Two posts on a sheet cassette's side fold down so that a fork truck can load it, and each pivots on one of these. The post is 30 mm square and is clamped by a knob whose M12 stud, 48 mm long, goes through it. Measured from that pivot, the post's tail reaches 45 mm down, and the cassette's deck lies 20 mm up. The part sits on the upright side of a tube that reaches from 20 mm above the pivot to 110 mm below. The post must stop by itself both upright and level, one post folding to the left and the other to the right. A sliding sheet may push it outward with 500 N, 120 mm above the pivot. 120 are needed a year.

The knob's stud leaves 18 mm beyond the post, so a 19.05 mm plate in S355 takes all of it in a tapped hole. The plate is laser cut and welded to the tube's side. It is 90 mm wide and ends 18 mm above the pivot, just under the deck.

Below, it reaches 80 mm, so the post's tail bears on it when a sheet pushes outward. The stud then pulls with 500 x 165 / 45 = 1.8 kN, which is little for M12. For the stops I place an M8 hole 21.5 mm to the side of the pivot and 21.5 mm below it. A 13 mm screw head there touches the 30 mm post both upright and level. The same hole on the other side lets one plate serve posts that fold either way.

The part in CadQuery (millimetres):

```python
"""Post plate."""

import cadquery as cq

THICK = 19.05
SOCKET = {3: (5.5, 2.5), 4: (7, 3), 5: (8.5, 4), 6: (10, 5), 8: (13, 6), 10: (16, 8), 12: (18, 10), 14: (21, 12), 16: (24, 14), 20: (30, 17)}  # head, key
FOLDING_POST = 30  # across
FOLDING_STOP = 8
SIDES = (-1, 1)

FOLDING_STOP_OFF = (FOLDING_POST + SOCKET[FOLDING_STOP][0]) / 2  # one screw's head stops the post, upright and folded
x0, x1, y0, y1 = -45, 45, -80, 18
corner = 8

result = (
    cq.Workplane("XY")
    .moveTo((x0 + x1) / 2, (y0 + y1) / 2)
    .rect(x1 - x0, y1 - y0)
    .extrude(THICK)
    .edges("|Z")
    .fillet(corner)
    .faces(">Z")
    .workplane(origin=(0, 0, 0))
    .hole(12)
    .faces(">Z")
    .workplane(origin=(0, 0, 0))
    .pushPoints([(s * FOLDING_STOP_OFF, -FOLDING_STOP_OFF) for s in SIDES])
    .hole(FOLDING_STOP)
)
```
